Each contactor in our transfer switch is closed by a DC magnet and opened by springs. The fixed half is yours. It must let go whenever the coil's current stops.

x and y are from the magnet's middle, heights from the chassis.
- The moving iron has three pole faces, 32 mm long in y: one 28 mm wide in the middle, two 14 mm wide at the ends, 84 mm overall. Closed, it lands at height 44.
- The coil gives 3,100 ampere-turns to pull in. Its former is 55 mm wide in x, starts at height 17 and has a 28.7 x 32.7 mm hole that takes its position from your part.
- Rubber strips at x = ±48.5 carry your part at height 2.5. Clamping straps lie over them at height 8, on standoffs at y = ±22.
- Pull when closed: about 1,000 N, estimated. The springs push back with 273 N.
- -20 to +50 °C; 1,000 a year.

An E of electrical steel matches the three poles of the moving iron. It is built from stamped 0.5 mm sheets, 64 of them in 32 mm, welded across the back. The repeated sheet suits a die.

The centre leg is 28 mm wide, and the outer legs and the yoke are 14 mm, since each carries half of the centre leg's flux. The two slots leave 56 mm between the outer legs for the 55 mm former. The yoke ends at height 16.5, half a millimetre under it.

The outer poles are ground flat and meet the moving iron. The centre leg is stamped 0.4 mm short. That gap always stays open, so the magnetism left in the iron is weak and the springs can part the poles. A closed ring of iron could stick.

Ears 12 mm long and 5.5 mm high fill the space between rubber and straps. With 500 N on each, 6.5 mm out from the body, they see 500 x 6.5 / 161 mm³ = 20 MPa.

The model, in CadQuery:

```python
"""Magnet core."""

import cadquery as cq

CORE_W = 84
CORE_STACK = 32
CORE_LEG = 27.5
RESIDUAL_GAP = 0.4  # the core's centre leg is so much shorter, so that the magnet lets go
TONGUE, YOKE = CORE_W / 3, CORE_W / 6
EAR_L = 12
EAR_H = 5.5
UP = (True, True, False)


def across(size):
    return -size / 2, size / 2


def e_stack(leg):
    """E laminations, back on z = 0, stacked along y."""
    windows = (
        cq.Workplane("XZ")
        .pushPoints([(x, YOKE + leg / 2) for x in across(TONGUE + YOKE)])
        .rect(YOKE, leg)
        .extrude(CORE_STACK / 2, both=True)
    )
    return cq.Workplane("XY").box(CORE_W, CORE_STACK, YOKE + leg, centered=UP).cut(windows)


ears = cq.Workplane("XY").box(CORE_W + 2 * EAR_L, CORE_STACK, EAR_H, centered=UP)  # the ears that it is held by
gap = (
    cq.Workplane("XY")
    .workplane(offset=YOKE + CORE_LEG - RESIDUAL_GAP)
    .box(TONGUE, CORE_STACK, RESIDUAL_GAP, centered=UP)
)

result = e_stack(CORE_LEG).union(ears).cut(gap)
```
